- Wheel centre for a school robot; it joins a rubber tyre to a drive shaft.
- Datum: the wheel's middle plane; z outward.
- Shaft: 5.85 diameter, flats 4.8 apart over its last 9.5, ending at z 0 with an M3 thread. The wheel must go on by hand, as the gearbox cannot take a press force.
- Screw: M3 x 22 with a 7.5 flange; 9 of it enters the shaft.
- Tyre, unstretched: bore 45.5 and 13 wide there; beside it, lips of 49.5 diameter out to z ±8.2.
- Toward the frame: a 9 diameter boss ends at z -11.5, and bolt heads reach z -10.4 at 14.8 from the axis.
- Load: 22 N, 0.29 N m when the wheel is held, knocks against furniture.
- Indoors; 12,000 a year.

A tyre groove, open spokes and a flatted socket in one light piece call for injection moulding, with side jaws for the groove. ABS takes knocks and moulds accurately.

The bed is 47 mm in diameter, so the tyre stretches by 1.5 mm and grips. It is 13 mm wide between flanges that rise to 51 mm. The rim is 17 mm wide and stays clear of the bolt heads.

Six overlapping petals of 1.5 mm rib join rim and boss. They brace each other at their crossings and are thin and even themselves. The rim is thicker, at 2.5 mm and 4 mm at the petals' tips, and so is the boss, at 3.4 mm round the screw and about 5.5 mm where petals cross beside it; these places set the cooling time and may sink a little. The petals taper from the middle plane to both faces, so each mould half releases.

The socket is 8.5 mm deep with 0.05 mm of play and slides on by hand. Its flats carry the torque, with a peak of about 19 MPa on a held wheel. The 10 mm boss runs out to z 13, where the screw's flange seats and clamps the hub against the shaft's end.

The model, in CadQuery:

```python
"""Hub."""

import math
import cadquery as cq

TRACK = 127  # 145 across the tyres, each 18 wide and narrower toward the tread; there they pass other bolt heads, 34.2 from the axis, at 1.6, of which the shaft's tilt and end play take 0.5
EDGE = 0.3  # lead-in of bores, pins and shaft ends
DRAFT, LEAST_DRAFT = 1, 0.6
FRAME_W = 102
SHEET = 2
M3_CLEAR = 3.2
RIM_D = 51
RIM_W = 17
RIM_BORE = 42
RIM_RECESS_D = 44.5
RIM_RECESS = 1
BED_D = 47
FLANGE_T = 2
FLANGE_SLOPE = 0.15  # draft of the bed's flanks
PETALS = 6
PETAL_R = 13  # each petal is two arcs
PETAL_CENTRE = (4.2, 8)
RIB_T = 1.5  # in the middle plane
CELL_R = 0.4  # corners between the ribs
BOSS_D = 10
BOSS_END, BOSS_EDGE_R = 13, 0.6
EJECTOR_D, EJECTOR_DEPTH = 2, 0.2  # marks on the rim's inner face, one at each petal
HUB_PLAY = 0.05  # the socket slides onto the shaft by hand; its flats drive, and the centre screw clamps it
WHEEL_SCREW_L = 22
WHEEL_SCREW_GRIP = 9  # thread in the shaft, which stands 8.5 deep in the hub's parallel socket
WHEEL_Z = TRACK / 2 - (FRAME_W / 2 - SHEET)  # middle plane, from the gearbox's mounting face
RUNNING_PLAY = 0.15
OUTER_BEARING = 6  # plain greased bore
SHAFT_D = OUTER_BEARING - RUNNING_PLAY
SHAFT_AF = 4.8  # across the flats
SHAFT_END = WHEEL_Z + BOSS_END - WHEEL_SCREW_L + WHEEL_SCREW_GRIP


def petal_outline(radius):
    """The closed outline of a petal, drawn as two arcs of the given radius."""
    x, y = PETAL_CENTRE
    tip = math.sqrt(radius**2 - x**2)
    return (
        cq.Workplane("XY")
        .moveTo(0, y - tip)
        .threePointArc((radius - x, y), (0, y + tip))
        .threePointArc((x - radius, y), (0, y - tip))
        .close()
        .val()
    )


def hub_cells():
    """The openings that the petals leave between boss and rim."""
    centre, up = cq.Vector(0, 0, 0), cq.Vector(0, 0, 1)
    petal = cq.Face.makeFromWires(petal_outline(PETAL_R + RIB_T / 2), [petal_outline(PETAL_R - RIB_T / 2)])
    ring = cq.Face.makeFromWires(
        cq.Wire.makeCircle(RIM_BORE / 2, centre, up),
        [cq.Wire.makeCircle(BOSS_D / 2, centre, up)],
    )
    gaps = ring.cut(*[petal.rotate(centre, up, i * 360 / PETALS) for i in range(PETALS)]).clean()
    return [face.fillet2D(CELL_R, face.Vertices()) for face in gaps.Faces() if face.Area() > RIB_T**2]


half, rib, bed = RIM_W / 2, RIM_W / 2 - RIM_RECESS, RIM_W / 2 - FLANGE_T
lean = math.tan(math.radians(DRAFT))
floor = SHAFT_END - WHEEL_Z

hub = (
    cq.Workplane("XZ")
    .polyline([
        (0, -half), (BOSS_D / 2 - lean * RIM_RECESS, -half), (BOSS_D / 2, -rib), (RIM_RECESS_D / 2, -rib), (RIM_RECESS_D / 2 + EDGE, -half),
        (RIM_D / 2, -half), (RIM_D / 2, -bed - FLANGE_SLOPE), (BED_D / 2, -bed), (BED_D / 2, bed), (RIM_D / 2, bed + FLANGE_SLOPE), (RIM_D / 2, half),
        (RIM_RECESS_D / 2 + EDGE, half), (RIM_RECESS_D / 2, rib), (BOSS_D / 2, rib), (BOSS_D / 2 - lean * (BOSS_END - rib), BOSS_END), (0, BOSS_END),
    ])
    .close()
    .revolve(360, (0, 0), (0, 1))
    .faces(">Z")
    .edges()
    .fillet(BOSS_EDGE_R)
)

# the cells widen from the middle plane to both faces
cells = cq.Workplane(
    obj=cq.Compound.makeCompound([cq.Solid.extrudeLinear(cell, cq.Vector(0, 0, rib), -DRAFT) for cell in hub_cells()])
)
hub = hub.cut(cells).cut(cells.mirror("XY"))

bottom = cq.Workplane("XY", origin=(0, 0, -half))
socket = (
    bottom.circle((SHAFT_D + HUB_PLAY) / 2)
    .extrude(half + floor)
    .intersect(
        cq.Workplane("XY", origin=(0, 0, -half))
        .rect(SHAFT_AF + HUB_PLAY, 2 * SHAFT_D)
        .extrude(half + floor)
    )
)
mouth = SHAFT_D / 2 + EDGE
hub = (
    hub.cut(socket)
    .edges(cq.selectors.BoxSelector((-mouth, -mouth, -half - EDGE), (mouth, mouth, -half + EDGE), boundingbox=True))
    .chamfer(EDGE)
)

screw_hole = (
    cq.Workplane("XY", origin=(0, 0, floor))
    .circle(M3_CLEAR / 2)
    .extrude(BOSS_END - floor, taper=-LEAST_DRAFT)
)
ejector_marks = (
    cq.Workplane("XY", origin=(0, 0, -half))
    .polarArray((RIM_D + RIM_RECESS_D) / 4 + EDGE / 2, 90, 360, PETALS)
    .circle(EJECTOR_D / 2)
    .extrude(EJECTOR_DEPTH)
)
hub = hub.cut(screw_hole).cut(ejector_marks)

result = hub
```
